Each crank shaft of a walking toy is driven by one gear inside a closed gearbox, and turns in the box's ABS walls. The cranks' timing depends on this gear.

- Shaft: 3 mm steel, 2.55 mm over one flat, passing right through.
- Driving wheel: 44 teeth, module 0.5, 3 mm wide, 16 mm away.
- Bearing holes: 6.2 mm, in the cover and in the plate. From the cover's outer face (datum), the cover ends at 1.4 mm, the wheel's teeth run from 2 to 5 mm, and the plate lies from 5.6 to 7.6 mm.
- 64 rpm both ways, up to 70 mN m.
- The flat must have a fixed place relative to the teeth.
- Nothing may stand out of cover or plate.
- Two per toy, 200,000 a year.

Module 0.5 at 16 mm from a 44-tooth wheel leaves 20 teeth. They are 3.9 mm wide, 0.45 mm more than the wheel on each side, so end play doesn't shorten the mesh. At 70 mN m the tooth force is 70/5 = 14 N, roughly 30 MPa at the root.

The gear is also the shaft's bearing. Hubs of 6 mm run in the 6.2 mm holes, which gives acetal on ABS instead of a thin steel shaft cutting into the wall. Flush hubs would hold only while the gear stands midway: with teeth 3.6 mm wide it would have 0.3 mm of end play to each side, and a hub could stand out by 0.3 mm, which is not allowed. The teeth's 3.9 mm leave 0.15 mm a side, and each hub ends 0.25 mm short of its face, 7.1 mm apart: 0.15 mm for the end play and 0.1 mm for the tolerances of hub and wall.

The full 7.1 mm also serves the flat. Torque presses on half its width, 1.07 mm, over about 6.7 mm: 70/(6.7 x 1.07²/3) is about 27 MPa, which acetal bears. The bore is 0.04 mm tight, so the gear stays put without glue.

One tooth stands exactly over the flat, so every moulding times its cranks alike. A cone at one end leads the shaft in.

The part in FreeCAD (millimetres):

```python
"""Output gear, with its axis on Z. The cover's outer face, the datum, lies at z = -12.4, and the plate from -6.8 to -4.8."""

import math

import FreeCAD as App
import Part
from FreeCAD import Vector

SHAFT_D = 3
SHAFT_FLAT = 2.55
MODULE, SHIFT, BACKLASH = 0.5, 0.3, 0.1
OUTPUT_TEETH = 20
OUTPUT_HUB_D = 6
BOX_WALL = 1.4
COVER_IN = -11
PLATE_LOW = -6.8
PLATE_T = 2
PLATE_TOP = PLATE_LOW + PLATE_T
TRAIN = (-10.4, -7.4)
Z = Vector(0, 0, 1)


def peg(at, way, d, length, lead):
    """A post whose free end has a lead-in."""
    shank = Part.makeCylinder(d / 2, length - lead, at, way)
    return shank.fuse(Part.makeCone(d / 2, d / 2 - lead, lead, at + way * (length - lead), way))


def d_bar(tight, start, end):
    """The crank shaft's section, with its flat toward +Y; tight."""
    bar = Part.makeCylinder((SHAFT_D - tight) / 2, end - start, Vector(0, 0, start))
    flat = SHAFT_FLAT - (SHAFT_D + tight) / 2
    return bar.cut(Part.makeBox(SHAFT_D, SHAFT_D, end - start, Vector(-SHAFT_D / 2, flat, start)))


def teeth(count, start, end):
    """Involute teeth of 20 degrees, the first on +X; pinions are shifted outward."""
    shift, pitch, alpha = SHIFT * (count < 17), MODULE * count / 2, math.radians(20)
    base, tip, root = pitch * math.cos(alpha), pitch + MODULE * (1 + 0.4 * shift), pitch - MODULE * (1.25 - shift)
    half = (MODULE * (math.pi / 2 + 2 * shift * math.tan(alpha)) - BACKLASH / 2) / (2 * pitch) + math.tan(alpha) - alpha
    start_r = max(base, root)
    flank = []
    for r in (start_r, (start_r + tip) / 2, tip):
        a = math.acos(min(base / r, 1))
        flank.append((r, half - math.tan(a) + a))

    def at(r, turn, k):
        turn += 2 * math.pi * k / count
        return Vector(r * math.cos(turn), r * math.sin(turn), start)

    edges = []
    for k in range(count):
        up = [at(r, -a, k) for r, a in flank]
        down = [at(r, a, k) for r, a in reversed(flank)]
        floor = [down[-1]]
        if root < base:
            floor += [at(root, flank[0][1], k), at(root, -flank[0][1], k + 1)]
        floor.append(at(start_r, -flank[0][1], k + 1))
        edges += [Part.Arc(*up).toShape(), Part.LineSegment(up[-1], down[0]).toShape(), Part.Arc(*down).toShape()]
        edges += [Part.LineSegment(a, b).toShape() for a, b in zip(floor, floor[1:])]
    return Part.Face(Part.Wire(edges)).extrude(Z * (end - start))


low, high = TRAIN
foot, top = COVER_IN - BOX_WALL + 0.25, PLATE_TOP - 0.25  # the hubs end short of cover and plate, by the end play and 0.1 for tolerances
gear = teeth(OUTPUT_TEETH, low - 0.45, high + 0.45)  # 0.15 of end play to each side
hubs = [peg(Vector(0, 0, low), way, OUTPUT_HUB_D, length, 0.3) for way, length in ((Z, top - low), (Z * -1, low - foot))]
gear = gear.multiFuse(hubs).removeSplitter()
gear = gear.cut(d_bar(0.04, foot, top))
mouth_r = (SHAFT_D + 0.7) / 2
gear = gear.cut(Part.makeCone(mouth_r, mouth_r - 0.9, 0.9, Vector(0, 0, foot)))

result = gear.removeSplitter()
Part.show(result)
```
